A robot's elbow swings against its upper arm and must be stopped at both ends of travel. This part, on the elbow's side, is what the arm's flanks run into.

- Datum: elbow axis and seat face; x rearward, z up.
- Buffers, 26 × 12 × 5 mm, are glued on. Their backs are centred at x −64.1, z 47.4, facing down, inclined 13° to x; and at x −39.3, z 80.4, facing rearward, inclined 12° to z.
- The flank's flat band starts about 10 mm above the seat.
- Drive torque at a stop: 175 N m.
- Elbow's top speed: 270°/s (4.71 rad/s), with a payload of 6 kg up to 0.55 m from the axis.
- Seat threads M8 at (−60, 60) and (−54, 88); a pressed 10 mm dowel at (−57, 74) stands out 12 mm.
- The arm's hub turns within radius 62 mm.
- Splashes, paint; 300 a year.

The two buffer faces fix the working sides of the block, which meet at 115°. The rest of the outline simply closes behind the screws. The corner nearest the axis stays about 69 mm from it, clear of the hub.

The lower buffer is hit hardest. Its force passes 52 mm from the axis, so 175 N m gives 3.4 kN, or 11 MPa on 26 × 12 mm. The dowel takes this in shear at 3,400 / 78.5 = 43 MPa, while the two M8 screws hold the block against tipping and, by friction, against turning on the dowel.

That is the drive's push alone. A run-in at top speed is worse: the payload by itself carries ½ × 6 × (0.55 × 4.71)² = 20 J, and stopping it within 2 mm of squeeze takes 10 kN on average, or 127 MPa in the dowel, with a higher peak. This force passes 13 mm beside the dowel and turns the block with 130 N m, where the screws' friction holds about 60, so the block slips round until the screws' shanks meet their holes. After such a crash the buffers, dowel and screws must be changed. Whether the block stays on at the peak is open: before the series is made, a loaded arm must be run into both stops at top speed.

A height of 22 mm puts the 12 mm buffer against the flank's flat band. The screw heads, 8 mm high, lie in counterbores 8.5 mm deep. The dowel's hole is 10.1 mm and goes right through.

I mill the block from C45 flat bar in one clamping and face off the gripped side.

CAD program (CadQuery, mm):

```python
"""J3 stop block, lying on its seat: x is rearward as in the brief, but the brief's z is -y here, and z is the height over the seat."""

import math
import cadquery as cq

ARM_L = 432  # J2 to J3
J3_TRAVEL = (-84, 170)
M8_CLEAR, M8_SINK = 9, 15
DOWEL_SLIP = 0.1
OVERRUN, BUFFER_T = 1, 5  # a buffer is touched so many degrees past the joint's travel
J3_STRIKES = ((-59, -1, OVERRUN - J3_TRAVEL[0]), (-73, 1, -OVERRUN - J3_TRAVEL[1]))
J2_BUFFER = (26, 18)
J3_STOP_H = 22
J3_STOP_BACK = (-69, 101)
J3_STOP_BOLTS, J3_STOP_GRIP = [(-60, -60), (-54, -88)], 13.5
J3_STOP_DOWEL, J3_STOP_DOWEL_D = [(-57, -74)], 10  # ISO 2338, in a reamed hole
ARM_R = (80, 62)
ARM_WAIST = ((64, 30), (45.5, 255), (48.5, 412))  # half widths along the arm
ARM_FILLET = 130  # between the waist and the hubs


def half_width(z):
    """Half the arm's width near J3, where the waist's arc runs into the hub's fillet."""
    waist = cq.Edge.makeThreePointArc(*[cq.Vector(*p) for p in ARM_WAIST])
    center, radius = waist.arcCenter(), waist.radius()
    hub = cq.Vector(0, ARM_L)
    # the fillet's centre, from its distances to the centres of the hub and the waist
    to_hub, to_waist = ARM_R[1] + ARM_FILLET, radius - ARM_FILLET
    span = (center - hub).Length
    u = (center - hub).normalized()
    a = (to_hub**2 - to_waist**2 + span**2) / (2 * span)
    fillet = hub + u * a + cq.Vector(u.y, -u.x) * math.sqrt(to_hub**2 - a**2)
    tangent = fillet + (fillet - center).normalized() * ARM_FILLET
    if z > tangent.y:
        center, radius = fillet, ARM_FILLET
    return center.x - math.sqrt(radius**2 - (z - center.y) ** 2)


def turned(p, angle):
    c, s = math.cos(math.radians(angle)), math.sin(math.radians(angle))
    return cq.Vector(p.x * c - p.y * s, p.x * s + p.y * c)


def buffer_seats(strikes):
    """For each strike, the inner and outer end of the buffer's seat: x and z from the joint's axis, in the link that carries the stop."""
    seats = []
    for along, side, angle in strikes:
        inner, outer = (cq.Vector(side * half_width(ARM_L + z), z) for z in (along + J2_BUFFER[0] / 2, along - J2_BUFFER[0] / 2))
        out = turned((outer - inner).normalized(), 90 * side) * BUFFER_T
        seats.append([turned(p + out, -angle) for p in (inner, outer)])
    return seats


def beyond(a, b, length):
    p = b + (b - a).normalized() * length
    return p.x, p.y


def j3_stop_outline():
    """The block's corners: x, y and the radius that rounds each."""
    (f, e), (g, h) = ([cq.Vector(p.x, -p.y) for p in seat] for seat in buffer_seats(J3_STRIKES))
    t = (h - e).cross(g - h).z / (f - e).cross(g - h).z
    point, (x, z) = e + (f - e) * t, J3_STOP_BACK
    return [(*beyond(f, e, 1.5), 1.5), (point.x, point.y, 3), (*beyond(g, h, 6), 4), (x, -z, 6)]


corners = j3_stop_outline()
block = cq.Workplane("XY").polyline([(x, y) for x, y, r in corners]).close().extrude(J3_STOP_H)
for x, y, r in corners:
    block = block.edges(cq.selectors.NearestToPointSelector((x, y, J3_STOP_H / 2))).fillet(r)

block = (
    block.faces(">Z").workplane(origin=(0, 0, J3_STOP_H))
    .pushPoints(J3_STOP_BOLTS)
    .cboreHole(M8_CLEAR, M8_SINK, J3_STOP_H - J3_STOP_GRIP)
    .faces(">Z").workplane(origin=(0, 0, J3_STOP_H))
    .pushPoints(J3_STOP_DOWEL)
    .hole(J3_STOP_DOWEL_D + DOWEL_SLIP)
)

result = block
```
